In our busbar trunking, four film-wrapped copper bars, 45 mm high, are pressed together between two earthed aluminium webs. A 1 mm gap is left on each side, and the stack may be 0.4 mm thick or thin. Design the layer that fills this gap. It must keep pressing the bars as their film beds in, pass 1,240 W/m² to the web and back up the film's insulation.

From the housing's middle, the webs end at ±245 mm. End blocks carry on to ±254 mm, with their faces 2 mm off the film, and the outer bars bend outward from ±258 mm. Insulating pads stand 23 mm above and below mid-height. At mid-length a 17 mm bush replaces the lower one, centred 29.5 mm below mid-height.

The bars run at 75 °C and reach about 200 °C after a short circuit, whose peak pushes outward with 55 kN/m. Yearly number: 8,000.

The gap can be anything from 0.8 to 1.2 mm, so the filler has to be soft. I use heat-conducting silicone sponge, 1.5 mm thick. It is squeezed by a third at the nominal gap, and by 47 to 20% at the extremes, so it always presses. Silicone also stands the 200 °C.

At 0.55 W/mK the heat costs 1,240 × 0.001/0.55 = 2.3 K.

The sheet is 508 x 45 mm. It covers the bars' full height and stays 0.5 mm clear of the pads. Its length carries it past the webs to the ends of the blocks, so the film has sponge between it and the aluminium there too. A notch 17 mm wide and 2.5 mm deep clears the bush by 1 mm.

A flat outline suits die-cutting from self-adhesive sheet, which stays on its web while the bars are stacked.

At the fault's peak the bar presses with 55/45 = 1.2 MPa and sinks further in. That is to be tested.

CAD program (OpenSCAD, mm):

```openscad
// Liner.

$fn = 96;

BAR_H = 45;
LINER_T = 1.5;
FILM_CORNER_R = 1;
ANCHOR_D = 17;
LINER_NOTCH = 2.5;  // clears the bush
BLOCK_END_X = 254;

module round_outer(r) {
    offset(r = r) offset(delta = -r) children();
}

module round_inner(r) {
    offset(r = -r) offset(delta = r) children();
}

module outline() {
    difference() {
        square([2 * BLOCK_END_X, BAR_H], center = true);
        translate([0, BAR_H / 2])
            square([ANCHOR_D, 2 * LINER_NOTCH], center = true);
    }
}

// Sponge sheet between the stack and a web: it keeps the bars pressed together as their film beds, and passes their heat
// It is drawn at its free thickness, before the web squeezes it, and upside down: the notched edge, at +Y, is the lower one in the housing
linear_extrude(height = LINER_T)
    round_inner(FILM_CORNER_R)
        round_outer(FILM_CORNER_R)
            outline();
```
